Cables in a robot's elbow run into a tube that turns with the forearm, 170° each way, right behind a belt pulley at 4,100 rpm. We need a fixed shield that keeps them off the pulley and leads them into the tube without chafing.

Use the tube's axis and the rear faces of two mounting ribs as datum; count to the rear, where the cables come from. The ribs have M3 threads 21.5 mm above the axis, 17 mm to each side, with 10 mm spot faces. The pulley's screw heads end 1.35 mm in front of the datum plane. The belt is 42 mm across on the pulley and leaves downward. The tube is 17.5 mm across with a 15 mm bore, and its end stands at +1. The bundle is about 13 mm thick. Keep within 8 mm to the rear. The yearly number is 1,000.

A flat disc, 44 mm across and 2 mm thick, covers the pulley and the belt on it. Two ears carry it up to the ribs, and below the axis nothing stands out beyond the disc, where the belt leaves.

In the middle is a bell mouth with a 3 mm radius, so the cables bend over a round edge. Its throat is 14.6 mm, smaller than the tube's 15 mm bore, which keeps the bundle off the turning rim. The throat ends 0.5 mm from the tube. Round the tube's end a room about 23 mm across leaves almost 3 mm of clearance.

The bell is hollow behind, with a 1.75 mm wall close to the disc's 2 mm, so it cools evenly and doesn't sink. In all the guard stands 4.5 mm to the rear.

PA6 slides well against the sleeve round the cables. All shapes draw from the flat face, so a simple two-plate injection mould without slides makes it.

CAD program (CadQuery, mm):

```python
"""J4 cable guard. A shield over the pulley's screws and the belt. Its bell mouth leads the harness into the J4 tube and keeps it off the tube's rim."""

import math
import cadquery as cq

DRAFT = 1.5
SIDES = (-1, 1)
CLEAR = {2: 2.4, 2.5: 2.9, 3: 3.4, 4: 4.5, 5: 5.5, 10: 12}
GUARD_WALL = 1.75
GUARD_DRAFT = 0.3
J4_GUARD_D = 44
J4_GUARD_T = 2
J4_THROAT = (14.6, 1.5)
J4_MOUTH = 3
J4_GUARD_EARS = [(s * 17, 21.5) for s in SIDES]
J4_GUARD_EAR = 9


def j4_guard_shapes():
    """The J4 guard's bell mouth as a full ring, and the room in front of it and inside that ring's wall."""
    (throat, lip), inner = J4_THROAT, J4_MOUTH - GUARD_WALL
    crown = throat / 2 + J4_MOUTH
    bell = (
        cq.Workplane("XZ")
        .moveTo(crown - J4_MOUTH, lip)
        .threePointArc((crown, lip + J4_MOUTH), (crown + J4_MOUTH, lip))
        .close()
        .revolve(360, (0, 0), (0, 1))
    )
    room = (
        cq.Workplane("XZ")
        .lineTo(crown + inner + GUARD_DRAFT, 0)
        .lineTo(crown + inner, lip)
        .threePointArc((crown, lip + inner), (crown - inner, lip))
        .lineTo(0, lip)
        .close()
        .revolve(360, (0, 0), (0, 1))
    )
    return bell, room


def on_ear(ear, along, across):
    """A point from its distances along and across the line from the centre to an ear."""
    length = math.hypot(*ear)
    x, y = ear[0] / length, ear[1] / length
    return along * x - across * y, along * y + across * x


def guard_plan(fillet=3):
    """The disc with its two ears, counterclockwise from the left ear, with fillets where they meet."""
    radius, half = J4_GUARD_D / 2, J4_GUARD_EAR / 2
    reach = math.hypot(*J4_GUARD_EARS[0])
    # The fillets' centres, and where the fillets touch the disc
    along, across = math.sqrt((radius + fillet) ** 2 - (half + fillet) ** 2), half + fillet
    touch = radius / (radius + fillet)

    left, right = J4_GUARD_EARS
    plan = cq.Workplane("XY").moveTo(*on_ear(left, along, -half))
    for ear, following, y in ((left, right, -radius), (right, left, radius)):
        plan = (
            plan.lineTo(*on_ear(ear, reach, -half))
            .threePointArc(on_ear(ear, reach + half, 0), on_ear(ear, reach, half))
            .lineTo(*on_ear(ear, along, half))
            .tangentArcPoint(on_ear(ear, touch * along, touch * across), relative=False)
            .threePointArc((0, y), on_ear(following, touch * along, -touch * across))
            .tangentArcPoint(on_ear(following, along, -half), relative=False)
        )
    return plan.close()


bell, room = j4_guard_shapes()

opening = cq.Workplane("XY").circle(J4_THROAT[0] / 2 + J4_MOUTH).extrude(J4_GUARD_T + 1)
screws = (
    cq.Workplane("XY")
    .pushPoints(J4_GUARD_EARS)
    .circle(CLEAR[3] / 2)
    .extrude(J4_GUARD_T + 1, taper=-DRAFT)
)

result = (
    guard_plan()
    .extrude(J4_GUARD_T, taper=DRAFT)
    .cut(opening)
    .cut(screws)
    .union(bell)
    .cut(room)
)
```
